Design the top and sides of a lapping machine's cabinet. Datum: cabinet centre at bench level, x right, y back; lower edge at 24.

- End panels: 471 apart inside, with 3 mm foam to squeeze by a third. Their laps leave 617 between the sides and 398.5 under the top. M4 screws at y ±227: top, x 0 and ±285; sides, heights 49, 212 and 375.
- Tub: at x 40, y 12, rim 352 across; the cover is lowered over it. A collar 357 across outside, 1.5 thick and 10 high is welded on round the opening and holds the foam that seals against the tub.
- Supports: six M4 pillars on a 370 circle round the tub, the first at 30°, tops at 397. Side rails: M4 at y 0, height 50.
- Lever: 8 mm rod through left wall, y 12; sinks from 304 to 262, moves 19.5 back, hooks at 268, pressing up with 28 N.
- Fittings: M30 and M12 at y 180, heights 100 and 148 left, 200 and 248 right; M12 on top at x −147, y 169.

Slurry splashes it. 120 yearly.

Slurry lands on the top, so I want no seam there. Top and sides are one sheet of 1.5 mm DC01, laser-cut, with both shoulders formed to 20 mm radius, then powder coated. Front and rear stay open for the panels, and the open bottom lets it drop over the tub.

It is 615.5 mm wide, 0.75 mm inside the panels' laps on each side. Its 467 mm depth leaves 2 mm at each end for the squeezed foam.

The tub's opening is 354 mm, 1 mm clear of the rim all round. The collar, welded on before coating, and its foam keep slurry out of that gap. Six 4.5 mm holes beside it meet the pillars.

The lever's gate is a J-shaped slot, 9 mm wide for the 8 mm rod. Its short leg rises 6 mm from the bottom, so the springs hold the rod in the hook. 28 N on 8 × 1.5 mm is under 3 MPa.

A 1.5 mm sheet holds only two turns of an M4 thread. The 18 panel screws therefore get 5.4 mm holes for pressed-in nuts.

Eight of these holes, at x ±285 on the top and at height 375 on the sides, end less than 1 mm from the shoulders' bends, and forming would pull them out of round. They are therefore laser-cut at 5 mm and reamed to 5.4 mm after forming. The model shows them finished, and leaves out the collar, which is drawn as a part of its own. All 18 sit 6.5 mm from the sheet's edge, where nut makers ask for about 7 mm, so a block backs the edge while the nuts are pressed in.

CAD program (build123d, mm):

```python
"""Cover."""

from math import cos, radians, sin
from build123d import *

M4_CLEAR = 4.5
M5_CLEAR = 5.5
M12_CLEAR = 12.5
M30_CLEAR = 30.5
CLINCH_HOLE = 5.4  # finished; the eight beside the shoulders are laser-cut at 5 and reamed after forming
CASE_W, CASE_D, CASE_H = 620, 474, 376
SHOULDER_R = 20
CASE_Z = 24  # height of the feet
CASE_TOP = CASE_Z + CASE_H
SHEET = 1.5
AXIS_X, AXIS_Y = 40, 12  # the tub's centre
LAP_PLAY = 0.75  # each side, for powder and bending; the panels hang on the cover by their top laps
COVER_X, COVER_TOP, COVER_D = CASE_W / 2 - SHEET - LAP_PLAY, CASE_TOP - SHEET, 467
COLLAR_D = 357
PILLAR_CIRCLE = (370, 6, 30)  # a circle of holes: diameter, count, first angle
LAP_SCREW = 10
CORNER_SCREW = 25
TOP_SCREW_X = [side * (CASE_W / 2 - CORNER_SCREW) for side in (-1, 0, 1)]
SIDE_SCREW_Z = [CASE_Z + CORNER_SCREW, CASE_Z + CASE_H / 2, CASE_TOP - CORNER_SCREW]
LAP_SCREW_Y = [side * (CASE_D / 2 - LAP_SCREW) for side in (-1, 1)]
SKIRT_SCREW_Z = 50
OUTFALL_Z = 200
PORT_Y, DRAIN_Z, PORT_PITCH = 180, 100, 48
TAP_X, TAP_Y = -147, 169
GATE_W, GATE_TOP, GATE_BOTTOM = 9, 308, 262
HOOK_Y, HOOK_TOP = 19.5, 268
CUT = Mode.SUBTRACT
UNDER = (Align.CENTER, Align.CENTER, Align.MAX)


def polar(radius, angle):
    return radius * cos(radians(angle)), radius * sin(radians(angle))


def spots(diameter, count, first, about=(0, 0)):
    """The places on a circle of holes."""
    return [(about[0] + x, about[1] + y) for x, y in (polar(diameter / 2, first + 360 * k / count) for k in range(count))]


def level(z, up=1):
    """A face at height z that looks up, or down."""
    return Pos(0, 0, z) if up > 0 else Pos(0, 0, z) * Rot(0, 180, 0)


def drill(face, points, diameter, depth):
    with Locations(face), Locations(*points):
        Cylinder(diameter / 2, depth, align=UNDER, mode=CUT)


def on_side(side, y=0, z=0, x=COVER_X):
    """A place on the left (-1) or right (1) wall, looking outward."""
    return Pos(side * x, y, z) * Rot(0, side * 90, 0)


CENTRE = [(0, 0)]


def arch(inset, side=CASE_W / 2, top=CASE_TOP):
    """The casing's outline as seen from the front, so far inside the panels' edge or the cover's."""
    with BuildSketch(Plane.XZ) as sketch:
        with Locations((0, CASE_Z)):
            Rectangle(2 * (side - inset), top - CASE_Z - inset, align=(Align.CENTER, Align.MIN))
        fillet(sketch.vertices().group_by(Axis.Y)[-1], SHOULDER_R - inset)
    return sketch.sketch


top = level(COVER_TOP)
with BuildPart() as cover:
    extrude(arch(0, COVER_X, COVER_TOP), COVER_D / 2, both=True)
    extrude(arch(SHEET, COVER_X, COVER_TOP), COVER_D / 2, both=True, mode=CUT)
    drill(top, [(AXIS_X, AXIS_Y)], COLLAR_D - 2 * SHEET, SHEET)
    drill(top, spots(*PILLAR_CIRCLE, (AXIS_X, AXIS_Y)), M4_CLEAR, SHEET)
    drill(top, [(TAP_X, TAP_Y)], M12_CLEAR, SHEET)
    drill(top, [(x, y) for x in TOP_SCREW_X for y in LAP_SCREW_Y], CLINCH_HOLE, SHEET)
    for side in (-1, 1):
        drill(on_side(side, 0, SKIRT_SCREW_Z), CENTRE, M5_CLEAR, SHEET)
        for z in SIDE_SCREW_Z:
            drill(on_side(side, 0, z), [(0, y) for y in LAP_SCREW_Y], CLINCH_HOLE, SHEET)
    for side, z in ((-1, DRAIN_Z), (1, OUTFALL_Z)):  # drain and inlet; on the right, overflow and grease nipple
        drill(on_side(side, PORT_Y, z), CENTRE, M30_CLEAR, SHEET)
        drill(on_side(side, PORT_Y, z + PORT_PITCH), CENTRE, M12_CLEAR, SHEET)
    with BuildSketch(Plane.YZ.offset(-COVER_X)):  # the lever's gate: down, back, and up into the hook
        for y, end in ((AXIS_Y, GATE_TOP), (AXIS_Y + HOOK_Y, HOOK_TOP)):
            with Locations((y, (GATE_BOTTOM + end) / 2)):
                SlotCenterToCenter(end - GATE_BOTTOM, GATE_W, rotation=90)
        with Locations((AXIS_Y + HOOK_Y / 2, GATE_BOTTOM)):
            Rectangle(HOOK_Y, GATE_W)
    extrude(amount=SHEET, mode=CUT)

result = cover.part
```
